- Upper shell and nose of a plug-in fibre transceiver; everything else mounts to it. 500,000 a year.
- Datum (mm): x mid-plane, y nose front, z nose underside.
- Host cage: takes a shell of 13.55 x 8.55, underside z 1.6, y 9 to 56.5. Host connector needs an opening 11.9 wide below z 7.3, from y 46.1.
- Two LC ports, x ±3.125, z 5.4: 4.75 square, 4.65 at y 11.5. Catches at y 2.8; the plug's ears pass a 1.4 throat.
- Board: top z 4.85, notches R0.7 at x ±5.25, y 31.5. Chip at x 0, y 31.5: 5 square, 0.65 W, 0.9 high, under a pad 5 square and 1.5 thick that wants 0.35 squeeze.
- Handle (bail): wire 0.8, legs at x ±6.5, pivot y 1.1, z 1.6, pulled forward with 12.5 N. Its 1.6 sleeve rests on the nose's top at y 3.1.
- Cover below: seam z 0.6 to y 0.75, 1.0 to y 7.8, 2.4 to y 12.4, then 3.85; hooks 1.05 high at y 45 to 46; M1.4 screws at x ±5.25, y 3.3. Its latch post, at y 11.5, passes on 90 N rearward.
- Two optical barrels on the ports' axes: 4.4 across in the ports' back wall, 5.7 where body and cover clamp them, y 14.25 to 16.25. A retainer 11.7 wide and 0.8 thick stands just ahead of the clamp, up to z 8.3.
- Latch slider under the nose: 4.3 wide, z 0.65 to 1.9, from y 1.5; the handle's crank pushes it 2.2 rearward. Its spring, 1.6 across, bears on the body at y 8.4 with up to 3.1 N.
- EMI collar round body and cover: 0.15 steel, band y 13.1 to 17.7, fingers forward to y 9.2, tabs that snap in from x ±4.6 out to ±5.5, at y 15.2.
- Label on top: 10.9 x 36.9 x 0.1, from y 18.9.
- 0 to 70 °C; must shield.

One piece has to be port, heat path, shield and frame, half a million times a year. That suits a zinc die casting, nickel-plated: it fills a roof and side walls of 0.7, and its die lasts.

The ports open forward, so one slide draws both. Its draft of 0.25° over 11.2 mm takes them from 4.75 to 4.65. Rails at z 8.3 under catches at 9.7 make the 1.4 throat, and windows behind the catches let the ears rise.

Tapered pegs, 1.3 across, enter the board's notches, and ribs press on its top. A pedestal under the roof ends in a nest 1.15 above the chip, which squeezes the pad by 0.35.

The handle's wire turns in a groove 0.9 wide. The 0.65 lip in front of it takes the pull.

At the rear, side slides form notches 1.2 high, which give the cover's hooks 0.15 of play. The screws form threads in cored 1.25 holes.

The model, in FreeCAD:

```python
"""Body."""

import FreeCAD as App
import Part
from FreeCAD import Vector
from math import radians, tan

PLAY, FIT, ROOM = 0.05, 0.1, 0.25  # a side: glued or soldered, guided, and merely passing
DRAFT, BOSS_DRAFT = 0.5, 5
SHELL_W, SHELL_H, SHELL_R = 13.55, 8.55, 0.4
STOP = 9.0  # the step that meets the cage's mouth
REAR, OPENING = STOP + 47.5, STOP + 37.1
BOTTOM = 1.6
MIDDLE, TOP = BOTTOM + SHELL_H / 2, BOTTOM + SHELL_H
POST_Y = STOP + 2.5
BAY_W, REAR_CHAMFER = 12.1, 0.6
RIM_Z, RIM_POCKET_W, RIM_WALL, RIM_R = BOTTOM + 5.7, 10.4, 1.2, 0.8  # the host's connector passes under this rim
CHEEK_X, CHEEK_L = 11.9 / 2, 3.0  # ribs on both sides of the card; the host's connector passes between them
ROOF, OPTICS_ROOF, FLOOR, INNER_R = TOP - 0.8, 8.4, BOTTOM + 0.8, 0.35
CARD_W = 9.2
BOARD_T = 1.0
CARD_Z = BOTTOM + 2.25
BOARD_TOP = CARD_Z + BOARD_T
BOARD_Y = 21.8
LEDGE_X, RIB_YS, RIB_L = 4.8, (26.0, 39.5), 1.6  # the board is clamped between the body's ribs and the cover's ledges
CHIP_Y = 31.5
CHIP_H = 0.9
PEG_X, PEG_Y, PEG_D, PEG_L, PEG_TAPER = 5.25, CHIP_Y, 1.3, 2.1, 5  # the body's pegs in the board's edge notches
PAD_W, PAD_T, PAD_SQUEEZE, PAD_R, PAD_RIM, PAD_SINK = 5.0, 1.5, 0.35, 0.5, 1.1, 0.6
NOSE_W, NOSE_TOP, NOSE_R = 13.7, 10.5, 0.5
FACE, BROW_Y, BROW_Z = 0.3, 1.5, 9.5  # the port walls' face slopes back to the brow
CHIN_CHAMFER = 0.2
FRONT_W, CHIN_W, CHIN_Z = 12.0, 10.8, 2.15  # between the bail's legs, and between its corners
PLATE_T, DECK_T, RISER_T = 0.6, 1.0, 1.2  # the cover under the chin and the slider, round the screws, and at the step
FOOT_H, FOOT_Y, FOOT_RIB, FOOT_RIB_ROOT = 1.1, 2.6, 0.3, 1.2  # notches at the foot of the port walls leave a wedge in the middle
BUMP_Y, BUMP_R, BUMP_W = 2.1, 0.5, 1.0  # sleeve and wire give 0.35 to click over it
PORT_X, AXIS_Z, MOUTH, PORT_R, PORT_DRAFT = 6.25 / 2, 5.4, 4.75, 0.25, 0.25
PORT_FLOOR = AXIS_Z - MOUTH / 2
CATCH = 2.8
PORT_BACK = CATCH + 8.7
LEVER_W, LEVER_TOP_W, LEVER_Z, LEVER_BACK_Z = 3.5, 2.7, 9.95, 8.85
RAIL_Z = 8.3  # flat rails leave the plug's ears 1.4 under the catches
BROW_LIP_Z, CATCH_Z = 10.1, 9.7  # the lips cam the ears down, and are thick enough to fill
EAR_W, EAR_BACK = 4.7, CATCH + 1.7  # the levers' slots run on to the back of the ears' windows
WALL_BACK = PORT_BACK + 0.8
SPIGOT_HOLE = 4.55
FLANGE_D = 5.7
FLANGE_L = 1.0
HEADER_Y = 19.0
RETAINER_T = 0.8
FLANGE_PLAY = 0.15  # at the foot of the ports' back wall, whose draft takes up a part of it
NECK_Y = WALL_BACK + FLANGE_PLAY + FLANGE_L
SADDLE_Y, SADDLE_L, SADDLE_GAP = NECK_Y + RETAINER_T, 2.0, 3.2  # body and cover clamp the barrels, and back the retainer
WIRE_D = 0.8
PIVOT_Y, PIVOT_Z, KINK_Z, LEAN = 1.1, 1.6, 7.8, 30
GROOVE_W = WIRE_D + 2 * PLAY
SHOULDER, GROOVE_TOP = PIVOT_Y + GROOVE_W / 2, PIVOT_Z + GROOVE_W / 2
SLIDER_Y, SLIDER_Z = PIVOT_Y + WIRE_D / 2, PLATE_T + PLAY
SLIDER_W = 4.3
SLIDER_T = 1.25
BAR_L = 1.3
CHANNEL_W = SLIDER_W + 2 * FIT
SPRING_D = 1.6
SPRING_Y = SLIDER_Y + BAR_L
SEAT_Y, SEAT_W = STOP - 0.6, 2.0
SCREW_X = 5.25
SCREW_Y = 3.3
PILOT_D = 1.25
PILOT_END = 2.65
PILOT_TIP = 0.2
SKIRT_Y = 45.0
END_WALL_T = 0.9
HOOK_Z, HOOK_PLAY, HOOK_LEAD = BOTTOM + 1.2, 0.15, 5.0  # the body's edge rises ahead of the toe and lets the hook in
COLLAR_R = 0.6
BAND_END = 17.7
WAIST_W, WAIST_H = SHELL_W - 2 * FIT, SHELL_H - 2 * FIT  # the band lies two thirds sunk
CREST_Y = 9.75
TIP_GROOVE = 0.1  # the tips turn down behind the step, and land in this groove before the fingers can take a set
COLLAR_GAP = 6.6  # it is open underneath, round the post
TAB_X = 4.6
TAB_Y = 15.2
POCKET_W = 1.1
POCKET_L = 1.3
POCKET_DEPTH = 0.7
LABEL_W, LABEL_Y, LABEL_L, LABEL_T, LABEL_R = 10.9, 18.9, 36.9, 0.1, 0.8

X_AXIS, Z_AXIS = Vector(1, 0, 0), Vector(0, 0, 1)


def pair(x):
    return (-x, x)


def about(middle, length):
    return (middle - length / 2, middle + length / 2)


def frustum(width, length, height, dx, dy):
    """A block standing on the origin, whose sides lean in by dx and dy."""
    x, y = width / 2, length / 2
    wedge = Part.makeWedge(-x, 0, -y, dy - y, dx - x, x, height, y, y - dy, x - dx)
    return wedge.rotated(Vector(), X_AXIS, 90)


def block(width, length, height, r=0, draft=0):
    """A block standing on the origin, with rounded corners and drafted sides."""
    lean = height * tan(radians(draft))
    if not r:
        return frustum(width, length, height, lean, lean)
    x, y = width / 2 - r, length / 2 - r
    if draft:
        corner = Part.makeCone(r, r - lean, height, Vector(), Z_AXIS, 90)
    else:
        corner = Part.makeCylinder(r, height, Vector(), Z_AXIS, 90)
    pieces = [frustum(2 * x, length, height, 0, lean)]
    for angle, cx, cy in ((0, x, y), (90, -x, y), (180, -x, -y), (270, x, -y)):
        pieces.append(corner.rotated(Vector(), Z_AXIS, angle).translated(Vector(cx, cy, 0)))
    return frustum(width, 2 * y, height, lean, 0).multiFuse(pieces).removeSplitter()


def plan(width, ys, zs, xs=(0,), r=0, draft=0):
    """Rectangles seen from above, extruded from the first height to the second."""
    solid = block(width, ys[1] - ys[0], abs(zs[1] - zs[0]), r, draft)
    if zs[1] < zs[0]:
        solid = solid.rotated(Vector(), X_AXIS, 180)
    return Part.makeCompound([solid.translated(Vector(x, sum(ys) / 2, zs[0])) for x in xs])


def section(width, zs, ys, xs=(0,), r=0, draft=0):
    """Rectangles seen from the front, extruded rearward."""
    solid = block(width, zs[1] - zs[0], ys[1] - ys[0], r, draft).rotated(Vector(), X_AXIS, -90)
    return Part.makeCompound([solid.translated(Vector(x, ys[0], sum(zs) / 2)) for x in xs])


def profile(points, width, x=0):
    """An outline of (y, z) seen from the side, extruded to a width."""
    corners = [Vector(x - width / 2, y, z) for y, z in points]
    return Part.Face(Part.makePolygon(corners + corners[:1])).extrude(Vector(width, 0, 0))


def bores(diameter, ys):
    """Cylinders on both optical axes."""
    return Part.makeCompound(
        [Part.makeCylinder(diameter / 2, ys[1] - ys[0], Vector(x, ys[1], AXIS_Z), Vector(0, -1, 0)) for x in pair(PORT_X)]
    )


def outside():
    """The form that body and cover share: nose, the collar's waist and the shell, with pockets for the collar's tabs."""
    form = section(NOSE_W, (0, NOSE_TOP), (0, STOP), r=NOSE_R)
    for piece in (
        section(WAIST_W - 2 * TIP_GROOVE, about(MIDDLE, WAIST_H - 2 * TIP_GROOVE), (STOP, CREST_Y + ROOM), r=COLLAR_R),
        section(WAIST_W, about(MIDDLE, WAIST_H), (CREST_Y + ROOM, BAND_END + ROOM), r=COLLAR_R),
        section(COLLAR_GAP - 2 * ROOM, (BOTTOM, FLOOR), (STOP, BAND_END + ROOM)),
        section(SHELL_W, (BOTTOM, TOP), (BAND_END + ROOM, REAR), r=SHELL_R),
    ):
        form = form.fuse(piece)
    for zs in ((TOP, TOP - POCKET_DEPTH), (BOTTOM, BOTTOM + POCKET_DEPTH)):
        form = form.cut(plan(POCKET_L, about(TAB_Y, POCKET_W), zs, pair(TAB_X + POCKET_L / 2)))
    form = form.cut(section(NOSE_W - CHIN_W, (0, CHIN_Z), (0, SHOULDER), pair(NOSE_W / 2)))
    return form.removeSplitter()


def seam(gap, hook_gap):
    """Side outline of what belongs to the cover; its rear end hooks over a toe of the body's skirt."""
    # the seam's run along the sides
    chin, riser, wall = PIVOT_Y - GROOVE_W / 2 + FIT - gap, STOP - RISER_T - gap, WALL_BACK + FIT - gap
    return [(0, 0), (0, PLATE_T), (chin, PLATE_T), (chin, DECK_T), (riser, DECK_T), (riser, FLOOR), (wall, FLOOR), (wall, CARD_Z),
            (SKIRT_Y - HOOK_LEAD, CARD_Z), (SKIRT_Y, CARD_Z + hook_gap), (OPENING + hook_gap, CARD_Z + hook_gap), (OPENING + hook_gap, HOOK_Z),
            (SKIRT_Y - HOOK_PLAY + hook_gap, HOOK_Z), (SKIRT_Y - HOOK_PLAY + hook_gap, 0)]


def lever_outline(x, y, width, roof):
    """A lever's cross-section, from the optical axis up to its roof."""
    left, right = about(x, width)
    return Part.makePolygon(
        [Vector(left, y, AXIS_Z), Vector(right, y, AXIS_Z), Vector(right, y, roof), Vector(left, y, roof), Vector(left, y, AXIS_Z)]
    )


def port_cores():
    """The room of both LC plugs and their levers, all of it open to the front."""
    xs = pair(PORT_X)
    foot = [(-FOOT_RIB / 2, FACE), (FOOT_RIB / 2, FACE), (FOOT_RIB_ROOT / 2, FOOT_Y), (-FOOT_RIB_ROOT / 2, FOOT_Y), (-FOOT_RIB / 2, FACE)]
    wedge = Part.Face(Part.makePolygon([Vector(x, y, PORT_FLOOR) for x, y in foot])).extrude(Vector(0, 0, FOOT_H))
    cores = (
        section(MOUTH, about(AXIS_Z, MOUTH), (FACE, PORT_BACK), xs, r=PORT_R, draft=PORT_DRAFT)
        .fuse(section(FRONT_W + 4 * PLAY, (PORT_FLOOR, PORT_FLOOR + FOOT_H), (FACE, FOOT_Y), draft=DRAFT))
        .cut(wedge)
    )
    ear = [(FACE, RAIL_Z), (EAR_BACK, RAIL_Z), (EAR_BACK, CATCH_Z), (CATCH, CATCH_Z), (BROW_Y, BROW_LIP_Z), (FACE, BROW_LIP_Z)]
    for x in xs:
        cores = cores.fuse(profile(ear, EAR_W, x))
    for width, roof in ((LEVER_W, CATCH_Z), (LEVER_TOP_W, LEVER_Z)):
        cores = cores.fuse(section(width, (AXIS_Z, roof), (FACE, EAR_BACK), xs))
        for x in xs:
            front = lever_outline(x, EAR_BACK, width, roof)
            back = lever_outline(x, PORT_BACK, width - 2 * FIT, LEVER_BACK_Z)
            cores = cores.fuse(Part.makeLoft([front, back], True, True))
    return cores.fuse(bores(SPIGOT_HOLE, (PORT_BACK, NECK_Y))).removeSplitter()


part = outside().cut(profile(seam(FIT, HOOK_PLAY), NOSE_W))

# bays for the optics, the board and the host's connector, with a baffle between the last two
baffle = OPENING - END_WALL_T
for ys, roof in (((WALL_BACK, BOARD_Y), OPTICS_ROOF), ((HEADER_Y, baffle), ROOF), ((BOARD_Y, REAR), CARD_Z + HOOK_PLAY), ((OPENING, REAR + 1), RIM_Z)):
    part = part.cut(plan(BAY_W, ys, (BOTTOM, roof), draft=DRAFT)).removeSplitter()
part = part.cut(plan(CARD_W + 2 * FIT, (baffle - 1, OPENING + 1), (CARD_Z, BOARD_TOP + ROOM), draft=4 * DRAFT))
part = part.cut(plan(RIM_POCKET_W, (OPENING + FIT, REAR - RIM_WALL), (RIM_Z, ROOF), r=RIM_R, draft=2 * DRAFT))
rib_x = BAY_W / 2 + FIT
part = part.fuse(
    plan(rib_x - CHEEK_X, (OPENING - END_WALL_T / 2, OPENING + CHEEK_L), (RIM_Z, CARD_Z + HOOK_PLAY), pair((rib_x + CHEEK_X) / 2), draft=DRAFT)
).removeSplitter()

# the thermal pad's pedestal, the board's ribs and tapered pegs, and the barrels' saddle
pad_top, pedestal, nest = BOARD_TOP + CHIP_H + PAD_T - PAD_SQUEEZE, PAD_W + 2 * PAD_RIM, PAD_W + 2 * ROOM
part = part.fuse(plan(pedestal, about(CHIP_Y, pedestal), (ROOF, pad_top - PAD_SINK), r=PAD_RIM, draft=BOSS_DRAFT))
part = part.cut(plan(nest, about(CHIP_Y, nest), (pad_top, BOARD_TOP), r=PAD_R)).removeSplitter()
part = part.makeFillet(
    INNER_R, [e for e in part.Edges if all(abs(v.Z - ROOF) < 0.01 and v.Y > BAND_END for v in e.Vertexes)]
)
peg_x = PEG_X - PEG_D / 2
for y, x in [(y, LEDGE_X) for y in RIB_YS] + [(PEG_Y, peg_x - FIT)]:
    part = part.fuse(plan(rib_x - x, about(y, RIB_L), (ROOF, BOARD_TOP), pair((rib_x + x) / 2), draft=DRAFT))
part = part.fuse(
    plan(PEG_L, about(PEG_Y, PEG_D), (BOARD_TOP, CARD_Z + FIT), pair(peg_x + PEG_L / 2), r=PEG_D / 2 - PLAY, draft=PEG_TAPER)
)
part = part.fuse(plan(2 * rib_x, (SADDLE_Y, SADDLE_Y + SADDLE_L), (OPTICS_ROOF, AXIS_Z + SADDLE_GAP / 2), draft=2 * DRAFT))
part = part.cut(bores(FLANGE_D, (SADDLE_Y, SADDLE_Y + SADDLE_L))).removeSplitter()

# rear end and label recess
part = part.cut(profile([(REAR - REAR_CHAMFER, BOTTOM), (REAR, BOTTOM), (REAR, BOTTOM + REAR_CHAMFER)], SHELL_W))
part = part.cut(profile([(REAR, RIM_Z), (REAR, TOP), (REAR - (TOP - RIM_Z) * tan(radians(2 * DRAFT)), TOP)], SHELL_W))
part = part.cut(plan(LABEL_W + 2 * ROOM, (LABEL_Y - ROOM, LABEL_Y + LABEL_L + ROOM), (TOP, TOP - LABEL_T), r=LABEL_R))

# stepped front, and the recesses for the bail's legs
part = part.cut(
    profile([(0, PORT_FLOOR - CHIN_CHAMFER), (FACE, PORT_FLOOR), (FACE, RAIL_Z), (BROW_Y, BROW_Z), (BROW_Y, NOSE_TOP), (0, NOSE_TOP)], NOSE_W)
)
knee = KINK_Z - (SHOULDER - PIVOT_Y) * tan(radians(LEAN / 2))
leg = [(0, 0), (SHOULDER, 0), (SHOULDER, knee), (SHOULDER + (NOSE_TOP - knee) * tan(radians(LEAN)), NOSE_TOP), (0, NOSE_TOP)]
for x in pair(NOSE_W / 2):
    part = part.cut(profile(leg, NOSE_W - FRONT_W, x))
part = part.removeSplitter()
part = part.makeChamfer(
    CHIN_CHAMFER, [e for e in part.Edges if all(abs(abs(v.X) - FRONT_W / 2) + abs(v.Z - CHIN_Z) < PLAY for v in e.Vertexes)]
)

# ports; the plugs' ears rise into windows behind the catches
part = part.cut(port_cores())
for width, front in ((LEVER_TOP_W, 0), (EAR_W, CATCH)):
    part = part.cut(plan(width, (front, EAR_BACK), (CATCH_Z, NOSE_TOP), pair(PORT_X)))
part = part.fuse(Part.makeCylinder(BUMP_R, BUMP_W, Vector(BUMP_W / 2, BUMP_Y, NOSE_TOP), Vector(-1, 0, 0))).removeSplitter()

# underside: the bail's groove, the slider's channel (its roof stops the crank), the prongs' backing, the spring's pocket and seat, pilot holes
side, groove_front = -CHIN_W / 2, PIVOT_Y - GROOVE_W / 2
groove_roof = Part.Arc(
    Vector(side, groove_front, PIVOT_Z), Vector(side, PIVOT_Y, GROOVE_TOP), Vector(side, SHOULDER, PIVOT_Z)
).toShape()
groove_sides = Part.makePolygon(
    [Vector(side, SHOULDER, PIVOT_Z), Vector(side, SHOULDER, 0), Vector(side, groove_front, 0), Vector(side, groove_front, PIVOT_Z)]
)
part = part.cut(Part.Face(Part.Wire([groove_roof] + groove_sides.Edges)).extrude(Vector(CHIN_W, 0, 0)))
part = part.cut(plan(CHANNEL_W, (groove_front, STOP), (0, GROOVE_TOP)))
part = part.fuse(plan(SLIDER_W, (STOP, POST_Y - ROOM), (FLOOR, SLIDER_Z + SLIDER_T + PLAY), draft=BOSS_DRAFT))
part = part.cut(plan(SPRING_D + 2 * FIT, (SPRING_Y - PLAY, SEAT_Y), (0, FLOOR)))
part = part.fuse(plan(SEAT_W, (SEAT_Y, STOP + PLAY), (FLOOR, SLIDER_Z + PLAY), draft=DRAFT))
pilot = [(0, 0), (PILOT_D / 2, 0), (PILOT_D / 2, PILOT_END - PILOT_TIP), (PILOT_TIP / 2, PILOT_END), (0, PILOT_END), (0, 0)]
for x in pair(SCREW_X):
    half = Part.Face(Part.makePolygon([Vector(x + r, SCREW_Y, z) for r, z in pilot]))
    part = part.cut(half.revolve(Vector(x, SCREW_Y, 0), Z_AXIS, 360))

result = part.removeSplitter()
Part.show(result)
```
